Front panel for a tracked sprayer, 150 a year. It lets in cooling air and holds the lamps and charging socket. Widths are from the middle, seen from ahead; heights are from the ground.

- **Frame behind:** a flat border, 650 mm wide, from height 196 to 512. Its members leave ±295 clear, between 229 and 478. M6 nuts at ±307 (heights 214, 375, 493) and at 0 (214, 493). The frame is welded and not exact. A cover's lip closes above: its underside is at 512 over the border, and slopes down at 25° to 508.5, 8 mm ahead of it.
- **Lamps:** at ±198, height 446; bodies 102 × 42 mm, M4 screws 66 mm to each side.
- **Charging socket:** at −215, height 366; body 25 × 17 mm, M4 screws 20 mm to each side.
- **Air:** at least 0.015 m² open. Sticks must stay out.

It meets branches first, and is removed with one spanner to reach the wiring.

Everything here lies in one plane, so the panel is a flat blank of 1.5 mm 304, laser cut, with no bends. Bare stainless steel has no paint for branches to scrape off.

It measures 650 × 315 mm and ends below the cover's sloping lip, with a gap of 1 mm at its back and only 0.3 mm at its front, so it must not be screwed on any higher. With the screws out, it drops 3 mm to pass the lip and comes off forward. Eight 8.5 mm holes give the M6 screws room for the frame's errors.

Air enters through fourteen upright slots, 15 mm wide, which hold back sticks. They start at height 237, just above the frame's lower member, and shorten from 125 mm in the middle to 68 mm at the sides, clear of the charging socket. Together they open 0.0196 m².

The windows are 104 × 44 mm for the lamps and 26 × 18 mm for the socket, 1 to 2 mm larger than the bodies. Six 5.4 mm holes take clinched M4 nuts, so both can be changed from the front. A 14 mm hole between the lamps, with two small ones, is left for an option.

CAD program (build123d, mm):

```python
"""Nose plate."""

import math
from build123d import *

SIDES = (-1, 1)  # left, right
X, Y, Z = Vector(1, 0, 0), Vector(0, 1, 0), Vector(0, 0, 1)
CUT = Mode.SUBTRACT
CLEAR = {3: 3.4, 4: 4.5, 5: 5.5, 6: 6.6, 8: 9, 10: 11, 12: 13.5}  # ISO 273 medium
LOOSE = {6: 8.5, 10: 13, 12: 15}  # under flange bolts, to take up the welded frame's tolerance
CLINCH = {3: 4.2, 4: 5.4, 5: 6.4, 6: 8.7}  # holes for self-clinching fasteners
FRAME_X = 322
CHEEK_T = 3
CHEEK_X = FRAME_X + CHEEK_T
SKIN = 1.5
DECK_Z = 642
SLOPE_Y = 1230
SLOPE_ANGLE = 25
NOSE_Y = 1508
NOSE_LOW = 196
FALL = math.tan(math.radians(SLOPE_ANGLE))
NOSE_TOP = DECK_Z - (NOSE_Y - SLOPE_Y) * FALL
NOSE_SCREW_X, NOSE_SCREW_Z = 307, (214, 375, 493)
NOSE_SCREWS = [(s * NOSE_SCREW_X, z) for s in SIDES for z in NOSE_SCREW_Z] + [(0, NOSE_SCREW_Z[0]), (0, NOSE_SCREW_Z[2])]
SLOT_X, SLOT_STEP, SLOT_W, SLOT_LOW, SLOT_TOP, SLOT_DROP = 27, 39.5, 15, 237, 362, 9.5
LAMP_X, LAMP_Z, LAMP, LAMP_EARS = 198, 446, (112, 52), 66
NOSE_NOTCH, NOSE_NOTCH_X = (24, 4), (95, 240)
CHARGE_AT, CHARGE_EARS = (215, 366), 20


def spot(at, axis, toward=None):
    """A place whose z points along axis."""
    axis = Vector(axis).normalized()
    toward = Vector(toward) if toward is not None else (Y if abs(axis.X) > 0.9 else X)
    return Plane(at, toward - axis * toward.dot(axis), axis).location


def block(x, y, z, r=0, mode=Mode.ADD):
    """A block between the limits x, y and z, its upright edges rounded by r."""
    (x0, x1), (y0, y1), (z0, z1) = sorted(x), sorted(y), sorted(z)
    with BuildSketch(Plane.XY.offset(z0)) as plan:
        with Locations(((x0 + x1) / 2, (y0 + y1) / 2)):
            RectangleRounded(x1 - x0, y1 - y0, r) if r else Rectangle(x1 - x0, y1 - y0)
    extrude(plan.sketch, z1 - z0, dir=Z, mode=mode)


def pierce(d, points, axis=Z, reach=8):
    """Round holes that reach as far to each side of their points."""
    with Locations(*[spot(p, axis) for p in points]):
        Cylinder(d / 2, 2 * reach, mode=CUT)


def window(plane, points, size, r, reach=8):
    """Rounded windows or slots through a wall."""
    with BuildSketch(plane) as plan:
        with Locations(*points):
            if 2 * r < min(size):
                RectangleRounded(*size, r)
            else:
                SlotOverall(max(size), min(size), rotation=0 if size[0] > size[1] else 90)
    extrude(plan.sketch, reach, both=True, mode=CUT)


LAMP_SCREWS = [(s * LAMP_X + v * LAMP_EARS, LAMP_Z) for s in SIDES for v in SIDES]
CHARGE_SCREWS = [(-CHARGE_AT[0] + s * CHARGE_EARS, CHARGE_AT[1]) for s in SIDES]

with BuildPart() as nose:
    block((-CHEEK_X, CHEEK_X), (NOSE_LOW, NOSE_TOP - 1), (0, SKIN), 3)
    for k in range(7):
        top = SLOT_TOP - k * SLOT_DROP
        window(Plane.XY, [(s * (SLOT_X + k * SLOT_STEP), (top + SLOT_LOW) / 2) for s in SIDES], (SLOT_W, top - SLOT_LOW), SLOT_W / 2)
    window(Plane.XY, [(s * LAMP_X, LAMP_Z) for s in SIDES], (LAMP[0] - 8, LAMP[1] - 8), 4)
    window(Plane.XY, [(-CHARGE_AT[0], CHARGE_AT[1])], (26, 18), 3)
    window(Plane.XY, [(x, NOSE_LOW) for x in NOSE_NOTCH_X], (NOSE_NOTCH[0], 2 * NOSE_NOTCH[1]), 2)
    pierce(CLINCH[4], LAMP_SCREWS + CHARGE_SCREWS)
    pierce(LOOSE[6], NOSE_SCREWS)
    pierce(14, [(0, LAMP_Z)])  # an empty mounting for an option
    pierce(CLEAR[4], [(s * 15, LAMP_Z) for s in SIDES])

result = nose.part
```
